Please design the lug that carries a leg of our folding tripod. Two lugs make a fork, and there are three forks on each hub, so we need 18,000 a year.

Take the leg's pivot axis as datum. The hub is a steel ring, 112 mm outside diameter, with its centre 96 mm inboard. The ring's wall runs from 5 mm below the pivot to 10 mm above it. The leg is 20 mm square, 20.16 once coated, and swings 22 degrees on the plain shank of an M6 bolt. The lugs' inner faces stand 20.4 mm apart before coating, and the bolt must be able to draw them onto the leg so that it doesn't rock. The lug is fixed to the ring for good.

The worst load on one lug is 190 N upward and 135 N inward at the bolt. It lives outdoors and is finished in black.

At 18,000 a year a stamping die pays, so this is a flat blank of 4 mm S235 strip, 20 mm wide, welded to the ring and powder coated with it. The same blank serves both sides of a fork.

From the bolt to the square root is 40.9 mm, which reaches the ring where the lug's inner face meets it. The load bends the root with 190 N x 40.9 mm = 7.8 Nm. Only 13 mm of its height meets the ring, from 5 mm below the pivot up to where the corner's rounding starts, and there the stress is 69 MPa, well under the steel's 235. The lug is still thin enough for the bolt to close the last 0.08 mm on the coated leg.

The outer end is a 10 mm radius about the pivot. The 6.4 mm hole leaves 6.8 mm to the edge, 1.7 times the thickness, so it pierces cleanly. The root corners are rounded by 2 mm.

CAD program (FreeCAD, mm):

```python
"""Lug."""

from math import sqrt

import FreeCAD as App
import Part
from FreeCAD import Vector

PIVOT_R = 96
RING_D = 112
STRIP_W, STRIP_R = 20, 2  # width; rounding of the root corners
STRIP_T = 4
FORK_GAP = 20.4
BOLT_HOLE = 6.4  # ISO 273 fine, for M6
LUG_L = PIVOT_R - sqrt((RING_D / 2) ** 2 - (FORK_GAP / 2) ** 2)  # root to hole

start = Vector(0, -STRIP_W / 2, 0)
end = Vector(0, STRIP_W / 2, 0)
arc = Part.Arc(start, Vector(STRIP_W / 2, 0, 0), end).toShape()
sides = Part.makePolygon([
    end,
    Vector(-LUG_L, STRIP_W / 2, 0),
    Vector(-LUG_L, -STRIP_W / 2, 0),
    start,
])
outline = Part.Wire([arc] + sides.Edges)
lug = Part.Face(outline).extrude(Vector(0, 0, STRIP_T))

root_corners = [
    e for e in lug.Edges
    if e.BoundBox.XMax < -LUG_L + 0.01 and e.BoundBox.ZLength > STRIP_T / 2
]
lug = lug.makeFillet(STRIP_R, root_corners)
lug = lug.cut(Part.makeCylinder(BOLT_HOLE / 2, STRIP_T + 2, Vector(0, 0, -1)))

result = lug
Part.show(result)
```
